A folding knife stacks its tools in four layers, and this plate keeps neighbouring layers apart; each knife has three, so 150,000 are needed a year. From the butt, with x toward the front edge, 2.5 mm pins pass at (3.5, 95), (3.5, 10.3), (-10.5, 45.5) and (-6, 17.5), and whittling loads the second and fourth with up to 625 N each. Shut blades lie against both faces with their cutting edges at x = 1.2 and must not touch each other; the main blade's edge curves forward from y = 62 to its point at (8, 86). A corkscrew 7.6 mm across crosses the plate's plane along the back, reaching in to x = -7.2 between y = 60 and 88. Every tenth of a millimetre counts three times in the knife's thickness, and its mass is limited too.

Thickness is the first question, because it counts three times. At 0.6 mm, a pin load of 625 N gives 625 / (2.5 x 0.6) = 420 MPa in bearing. Soft stainless would yield, so the sheet is hard 301.

All four 2.6 mm holes are pierced at one station, then the outline is blanked, polished and blackened.

Along the front the plate is cut down to x = 4 between y = 21 and 79. It still stands 2.8 mm past the cutting edges at x = 1.2, though only 0.2 mm past the main blade's curve near y = 78, so neighbouring blades stay apart, and the cut saves about 2 g a plate. At both ends it returns to nearly full width to support the tangs.

The back edge has a cutout that clears the corkscrew, with a rounded lobe above it.

The model, in CadQuery:

```python
"""Divider."""

import cadquery as cq

DIVIDER_T = 0.6
TOP, BOTTOM, BACK, ANCHOR = (3.5, 95), (3.5, 10.3), (-10.5, 45.5), (-6, 17.5)
PINS = [TOP, BOTTOM, BACK, ANCHOR]
HOLE_D = 2.6
BUTT = [(-15.2, 39, 60), (-12.3, 19.5, 100), (-5.1, 1.3, 8), (0.5, 0, 5), (7.4, 0.7, 7)]
FRONT_EDGE = [(11, 9, 40), (12.9, 18.6, 4), (9.7, 36, 130), (9, 57, 130), (11.6, 77, 100), (13, 85.1, 13),
              (11.3, 94.5, 25), (5.2, 102.5, 10)]
APEX = [(-0.5, 106.3, 3.5)]
GUARD = [(-6, 99.5, 30), (-9.4, 93, 3.5), (-3.5, 86.7, 10)]
CUTOUT = [(-6.4, 68, 120), (-7.8, 55, 9), (-14.3, 50.9, 2.5)]
GUARD_PROUD = 0.6  # the plate stands this far proud of the handle's wooden scales round the corkscrew's point
STEEL_GUARD = [(x - GUARD_PROUD, y, r) for x, y, r in GUARD]
DIVIDER_EDGE = [(11, 9, 20), (12.2, 15.5, 2), (4, 21, 6), (4, 79, 6), (13, 85.1, 2),
                *FRONT_EDGE[-2:]]  # cut down between the tangs, but still between the shut edges
DIVIDER = BUTT + DIVIDER_EDGE + APEX + STEEL_GUARD + CUTOUT


def outline(corners):
    """A face inside rounded corners."""
    points = [corner[:2] for corner in corners]
    sketch = cq.Sketch().polygon(points + points[:1])
    for x, y, radius in corners:
        sketch.reset().vertices(cq.selectors.NearestToPointSelector((x, y, 0))).fillet(radius)
    return sketch.reset()


corners = DIVIDER
thickness = DIVIDER_T
holes = PINS

result = (
    cq.Workplane("XY")
    .placeSketch(outline(corners))
    .extrude(thickness / 2, both=True)
    .faces(">Z")
    .workplane(origin=(0, 0, 0))
    .pushPoints(holes)
    .hole(HOLE_D)
)
```
